Each of a motor's two terminals joins a brush inside the nylon end cap to a wire that the customer solders on outside. Measured from the motor's axis, a 1.2 mm rivet at 8 mm clamps it to the cap's 1.5 mm floor, under a brush foot 3.6 mm wide that is soldered to it. It leaves through a window from 10.1 to 11.2 mm, 2.2 mm wide, and a support with a rounded end stands on its outer side, to 3.5 mm behind the cap. It may reach 5 mm behind the cap and carries up to 0.32 A; at two per motor, 200,000 are used a year.

It has to conduct, bend sharply and take solder at both ends. Brass strip 0.3 mm thick does this, blanked and bent on a multi-slide and then tinned.

The foot is 3.6 mm square, the width of the brush foot, with a 1.3 mm hole for the rivet. The tag is 2 mm wide and passes the window with 0.1 mm on each side. One right-angle bend, 0.3 mm inside radius, turns it down so that its outer face lies 11.2 mm from the axis, against the support. An outward push on the wire then loads the nylon and not the bend.

The tag ends 4.5 mm behind the cap, 1 mm past the support, in a round tip with a 0.9 mm eye for the wire. Beside the eye, (2 - 0.9) × 0.3 = 0.33 mm² of brass remains, so the current density stays near 1 A/mm².

The part in FreeCAD (millimetres):

```python
"""Terminal. z = 0 on the cap's floor: a riveted foot, and a solder tag that leaves through the window."""

import math

import FreeCAD as App
import Part
from FreeCAD import Vector

CAN_L = 18
MOTOR_L = 19.5
CAP_T = MOTOR_L - CAN_L
RIVET_X = 8
RIVET_HOLE = 1.3
FOOT_W = 3.6
TAG_T, TAG_W, TAG_BEND = 0.3, 2, 0.3
TAG_X, TAG_OUT, TAG_EYE = 11.2, 4.5, 0.9

eye_z = TAG_W / 2 - CAP_T - TAG_OUT

foot = Part.makeBox(FOOT_W, FOOT_W, TAG_T, Vector(RIVET_X - FOOT_W / 2, -FOOT_W / 2, 0))
corners = [e for e in foot.Edges if abs(e.BoundBox.ZLength - TAG_T) < 0.01]
foot = foot.makeFillet(TAG_T, corners)

# The tag's side profile, with both bends about one centre
y = -TAG_W / 2
bend_x, bend_z = TAG_X - TAG_T - TAG_BEND, -TAG_BEND
r_in, r_out = TAG_BEND, TAG_BEND + TAG_T
c45 = math.cos(math.radians(45))

p1 = Vector(RIVET_X, y, 0)
p2 = Vector(bend_x, y, 0)
p3 = Vector(TAG_X - TAG_T, y, bend_z)
p4 = Vector(TAG_X - TAG_T, y, eye_z)
p5 = Vector(TAG_X, y, eye_z)
p6 = Vector(TAG_X, y, bend_z)
p7 = Vector(bend_x, y, TAG_T)
p8 = Vector(RIVET_X, y, TAG_T)
mid_in = Vector(bend_x + r_in * c45, y, bend_z + r_in * c45)
mid_out = Vector(bend_x + r_out * c45, y, bend_z + r_out * c45)

profile = Part.Wire([
    Part.LineSegment(p1, p2).toShape(),
    Part.Arc(p2, mid_in, p3).toShape(),
    Part.LineSegment(p3, p4).toShape(),
    Part.LineSegment(p4, p5).toShape(),
    Part.LineSegment(p5, p6).toShape(),
    Part.Arc(p6, mid_out, p7).toShape(),
    Part.LineSegment(p7, p8).toShape(),
    Part.LineSegment(p8, p1).toShape(),
])
tag = Part.Face(profile).extrude(Vector(0, TAG_W, 0))

eye_pos = Vector(TAG_X - TAG_T, 0, eye_z)
tag_end = Part.makeCylinder(TAG_W / 2, TAG_T, eye_pos, Vector(1, 0, 0))
eye = Part.makeCylinder(TAG_EYE / 2, TAG_T, eye_pos, Vector(1, 0, 0))
rivet_hole = Part.makeCylinder(RIVET_HOLE / 2, TAG_T, Vector(RIVET_X, 0, 0))

terminal = foot.fuse(tag).removeSplitter()
terminal = terminal.fuse(tag_end).removeSplitter()
terminal = terminal.cut(eye).cut(rivet_hole)

result = terminal
Part.show(result)
```
